This hub passes a knee drive's torque from the reducer to the thigh. z runs into the drive from the output face; angles start at the dowel.

- Torque: 71 N m rated, 132 peak, both ways; for a moment up to 265 when a stop damps a fast bend.
- Thigh plate at z = 0: 16 mm centre hole, six M5 screws on a 40 mm circle from 30°, a 4 mm dowel on the same circle.
- Seal lip: 55 mm across, z = 0.5 to 3.5.
- Bearing inner ring: bore 50, outside 57, z = 4 to 12. It must be clamped without play.
- Clamp disc behind the ring: bore 34.9, 3 mm thick, six M3 screws on a 44 mm circle from 15°.
- Reducer cup: face at z = 15.5, 16 mm bore, nine 5.5 mm holes on a 27 mm circle from 20°.
- A 4 mm encoder rod is glued in on the axis.
- 40 a year.

Every seat is round about one axis, so the hub is turned from 7075 bar, and the three bolt circles and the dowel hole follow on the mill.

At 132 N m the nine M5 screws on the 27 mm circle each hold 132 / 0.0135 / 9 = 1,086 N by friction. The six on the 40 mm circle hold 1,100 N each, so both joints are loaded alike. All these screws must be of class 12.9: at 12 kN each and a friction of 0.15 they hold 1,800 N, and the thigh plate's, which are countersunk, 80% of that, 1,440 N.

The rare 265 N m doubles the forces to about 2,200 N, which a friction of 0.15 doesn't hold. At the thigh plate the dowel, which also fixes the angle, takes the rest: (265 - 6 x 1,440 x 0.02) / 0.02 = 4,610 N, or 192 N/mm² on the 6 mm of it that sit in the hub, where 7075 bears about 500. The cup has no dowel: on the bare boss it would slip at 9 x 1,800 x 0.0135 = 219 N m, 46 N m short. So a diamond-coated friction shim lies between boss and cup, 0.1 mm thick and 34 mm across, with the cup's bore and nine holes. The boss ends at z = 15.4 to make room for it, and both faces are degreased before it goes in. At the shim's friction of about 0.5 the joint holds 9 x 12,000 x 0.5 x 0.0135 = 729 N m. Both joints are still to be tested at 265 N m.

The bearing's seat is 50 mm across and ends at z = 11.5, 0.5 mm short of the ring's face. The clamp disc's screws therefore pull over a gap and always press the disc on the ring. A narrow land, 37 mm across and level with the ring at z = 12, gives the disc its second support.

Behind it a 34.5 mm boss passes through the disc to the shim on the reducer's face. Pilots of 15.98 mm at both ends centre the thigh plate and the cup.

The part in FreeCAD (millimetres):

```python
"""Knee output hub."""

import math
import FreeCAD as App
import Part
from FreeCAD import Vector

PILOT_D, HUB_D, ROD_D = 16, 55, 4
RING_BORE = 50
RING_Z = (4, 12)
RING_SHOULDER_D, RING_RELIEF = 53.5, 0.5  # the bearing's seat ends this much short of the ring's face, so that the screws always clamp the ring
HUB_BOSS_D = 34.5
HUB_HEEL_D = 37
CLAMP_BOLTS = (44, 6, 15)
LINK_PCD = 40
KNEE_FLEX_BOLTS = (27, 9, 20)
KNEE_FLEX_Z = (15.5, 18.5)
SHIM_T = 0.1  # diamond-coated friction shim between the boss and the cup, which would slip without it
OUT = Vector(0, 0, 1)
DOWEL_SEAT = {4: 3.98, 5: 4.98, 6: 5.98}  # press-fit reamers for m6 dowels


def sin(a):
    return math.sin(math.radians(a))


def cos(a):
    return math.cos(math.radians(a))


def ring(pcd, count, start=0, z=0):
    return [Vector(pcd / 2 * cos(start + k * 360 / count), pcd / 2 * sin(start + k * 360 / count), z) for k in range(count)]


def turned(steps):
    """Revolves a half section given by corners (diameter, z), with a chamfer as a third number."""
    points, corners = [Vector(s[0] / 2, 0, s[1]) for s in steps], []
    for k, (point, step) in enumerate(zip(points, steps)):
        near = (points[k - 1], points[(k + 1) % len(points)])
        corners += [point + (p - point).normalize() * step[2] for p in near] if len(step) > 2 else [point]
    profile = Part.Face(Part.makePolygon(corners + [corners[0]]))
    return profile.revolve(Vector(0, 0, 0), Vector(0, 0, 1), 360)


def drilled(shape, spots, way, d, depth, lead_in=0):
    shape = shape.cut([Part.makeCylinder(d / 2, depth, spot, way) for spot in spots])
    if lead_in:
        shape = shape.cut([Part.makeCone(d / 2 + lead_in, d / 2, lead_in, spot, way) for spot in spots])
    return shape


flex_z = KNEE_FLEX_Z
bolts = KNEE_FLEX_BOLTS

seat = RING_Z[1] - RING_RELIEF
hub = turned([(ROD_D, -2), (PILOT_D - 0.02, -2, 0.5), (PILOT_D - 0.02, 0), (HUB_D, 0, 0.5), (HUB_D, RING_Z[0] - 0.5), (RING_SHOULDER_D, RING_Z[0] - 0.5),
              (RING_SHOULDER_D, RING_Z[0]), (RING_BORE, RING_Z[0]), (RING_BORE, seat, 0.5), (HUB_HEEL_D, seat), (HUB_HEEL_D, RING_Z[1]), (HUB_BOSS_D, RING_Z[1]),
              (HUB_BOSS_D, flex_z[0] - SHIM_T, 0.3), (PILOT_D - 0.02, flex_z[0] - SHIM_T), (PILOT_D - 0.02, flex_z[1] - 0.5, 0.5), (ROD_D, flex_z[1] - 0.5, 0.3)])
hub = drilled(hub, ring(LINK_PCD, 6, 30), OUT, 5, RING_Z[1])
hub = drilled(hub, ring(*bolts), OUT, 5, flex_z[0])
hub = drilled(hub, ring(*CLAMP_BOLTS), OUT, 3, seat)
hub = drilled(hub, [Vector(LINK_PCD / 2, 0, 0)], OUT, DOWEL_SEAT[4], RING_Z[1], 0.3)

result = hub
Part.show(result)
```
